Six hollow posts of a drone's frame, 53 × 55 mm between radii 146 and 199 and spaced at 60° from the x axis, need a plate across their tops that leaves the middle open for a hand; 100 a year are built, and each must pass a 412 mm hatch. From the centre, with y to the rear, it meets M4 threads in every post at radii 150 and 195, 23.5 mm to either side, and at radius 150 on the centreline, 0.8 mm webs with 30 mm tenons at radius 163 midway between posts, pressed spacers of Ø7.1 at (±137, ±72) and Ø4.2 at (±74, 142), (±58, 172) and (0, 172), and three masts on 2.9 mm tapping screws 22 mm apart in x, centred at (0, −170) and (±87, −150). A hard landing pushes the two posts on the x axis together with 2.0 kN.

Since the centre must stay open, no spoke can take the squeeze, and the ring has to resist it by bending in its own plane. Width does that best, so I use 1.5 mm 6061-T6 sheet, 40 mm wide midway between posts: a 276 mm round opening inside a hexagon 356 mm across its flats.

Treated as a plain ring of 158 mm radius, it bends there with 0.182 × 2.0 kN × 158 mm = 58 N·m. At the rear, where a tenon slot and a spacer hole cut the section, that gives about 180 MPa against a yield of 276. A 30 mm band would yield.

Laser cutting makes the outline and all holes in one pass; anodising follows, then the spacers are pressed in. Pads over the posts reach a 404 mm circle, but the hexagon's corners stand out 5 mm beyond them, to a 411 mm circle. That passes the hatch with only 0.4 mm to spare all round, so the corners must be cut back flush with the pads, 200.5 mm from the centre, before the ring is made; 4 mm is then left. The two posts on the x axis also have a 32 × 36 window above them.

The part in CadQuery (millimetres):

```python
"""Top ring. Open for the hand, and wide enough to stay round when a hard landing pushes two posts together."""

import math
import cadquery as cq

ARMS = 6
PORT_R = (150, 195)
PORT_Y = 23.5
PORT_D = 8
NODE_R = (PORT_R[0] - PORT_D / 2, PORT_R[1] + PORT_D / 2)
NODE_W = 2 * PORT_Y + PORT_D
RING_T = 1.5
NODE_MID = sum(PORT_R) / 2
WEB_R = 163
TENON = 30
GROOVE_W = 1.2
RING_EDGES = (138, 178)
PAD_RIM = 1.5
PAD_WINDOW = (32, 36)
TRAY_POST_AT = (137, 72)
TRAY_POST = (7.1, 8)
MASTS = [(0, -170), (87, -150), (-87, -150)]
MAST_SCREW_X = 11
BOARD_POST = (4.2, 12)
BOARD_SCREWS = [(74, 142), (-74, 142), (58, 172), (-58, 172), (0, 172)]
CLEAR = {3: 3.4, 4: 4.5, 5: 5.5}


def corners(x, y):
    return [(x, y), (-x, y), (-x, -y), (x, -y)]


RAYS = [math.radians(k * 360 / ARMS) for k in range(ARMS)]
PORTS = [(r, y) for r in PORT_R for y in (PORT_Y, -PORT_Y)]
FRAME_BOLTS = [
    (x * math.cos(a) - y * math.sin(a), x * math.sin(a) + y * math.cos(a))
    for a in RAYS
    for x, y in PORTS
]


def openings(places, d):
    """Round holes of one diameter, as a cutter."""
    return cq.Workplane("XY").pushPoints(places).circle(d / 2).extrude(RING_T)


def rounded_plate(length, width, radius):
    return (
        cq.Workplane("XY")
        .box(length, width, RING_T, centered=(True, True, False))
        .edges("|Z")
        .fillet(radius)
    )


def frame_plate(edge):
    """The ring's outline: a hexagon with a pad for each post."""
    plate = cq.Workplane("XY").polygon(ARMS, 2 * edge / math.cos(math.pi / ARMS)).extrude(RING_T)
    pad = rounded_plate(
        NODE_R[1] - NODE_R[0] + 2 * PAD_RIM, NODE_W + 2 * PAD_RIM, PORT_D / 2 + PAD_RIM
    ).translate((NODE_MID, 0, 0))
    for k in range(ARMS):
        plate = plate.union(pad.rotate((0, 0, 0), (0, 0, 1), k * 360 / ARMS))
    return (
        plate.edges("|Z")
        .filter(lambda e: edge < math.hypot(e.Center().x, e.Center().y) < NODE_R[1] - 4)
        .fillet(3)
    )


grooves = (
    cq.Workplane("XY")
    .polarArray(WEB_R, 180 / ARMS, 360, ARMS)
    .rect(GROOVE_W, TENON + 0.3)
    .extrude(RING_T)
)
mid_bolts = [(PORT_R[0] * math.cos(a), PORT_R[0] * math.sin(a)) for a in RAYS]
mast_screws = [(x + side * MAST_SCREW_X, y) for x, y in MASTS for side in (1, -1)]
window = rounded_plate(*PAD_WINDOW, 8)

result = (
    frame_plate(RING_EDGES[1])
    .cut(openings([(0, 0)], 2 * RING_EDGES[0]))
    .cut(openings(FRAME_BOLTS + mid_bolts, CLEAR[4]))
    .cut(grooves)
    .cut(window.translate((NODE_MID + 3, 0, 0)))
    .cut(window.translate((-NODE_MID - 3, 0, 0)))
    .cut(openings(corners(*TRAY_POST_AT), TRAY_POST[0]))
    .cut(openings(BOARD_SCREWS, BOARD_POST[0]))
    .cut(openings(mast_screws, CLEAR[3]))
)
```
